Fresh water enters a cleaning robot at its tail and must reach a valve on the removable water box inside. Along a straight line from the box's wall, the valve's soft sealing lip, 6.4 mm across, stands 1.9 mm high; two clips with 7.1 mm holes are at 12 and 50 mm; and the robot's skin, with a 7.2 mm hole, is at 89.8 mm. The skin is round and slants by 16° there, so the hole's edge lies at 88.7 mm on one side and at 90.7 mm on the side toward the robot's middle. A soft nozzle 6.4 mm across presses on the outer end with about 1 N when the robot docks, which squeezes its bellows by 1.6 of the 3 mm that it can give. The water is cold and at low pressure, and 60,000 robots a year each need one.

Both ends of this pipe seal against something soft, so all it needs is a straight bore and two square, flat ends. I saw it from extruded PVC tube, which needs no mould, stands water and can be cemented into the clips.

The tube is 7 mm outside and 4 mm inside. The outside fits the clips with a little room for cement. The 1.5 mm wall gives each end a face from 4 to 7 mm across, on which the 6.4 mm lip and the 6.4 mm nozzle both land.

The length of 89.5 mm sets both seals. With its inner end 1.5 mm from the box, it squeezes the lip by 0.4 mm and still lets the box lift out. The outer end then stands at 91 mm, 0.3 mm proud of the hole's high edge. A pipe of 89 mm would end at 90.5 mm, 0.7 mm proud of the skin on the pipe's axis but 0.2 mm below that edge, so a nozzle that docks more than 0.4 mm off centre toward it would land on the robot's shell and could leak. The extra 0.5 mm squeezes the nozzle by 2.1 of its 3 mm, which raises its push to about 1.3 N.

CAD program (FreeCAD, mm):

```python
"""Refill pipe. Its inner end is on z = 0, 1.5 mm from the box's wall; +z runs out to the robot's skin."""

import FreeCAD as App
import Part
from FreeCAD import Vector

PIPE_D = 7

REFILL_PIPE = 89.5  # the outer end stands 0.3 proud of the high edge of the skin's hole
outside = PIPE_D
inside = PIPE_D - 3
long = REFILL_PIPE

piece = Part.makeCylinder(outside / 2, long).cut(Part.makeCylinder(inside / 2, long))

result = piece
Part.show(result)
```
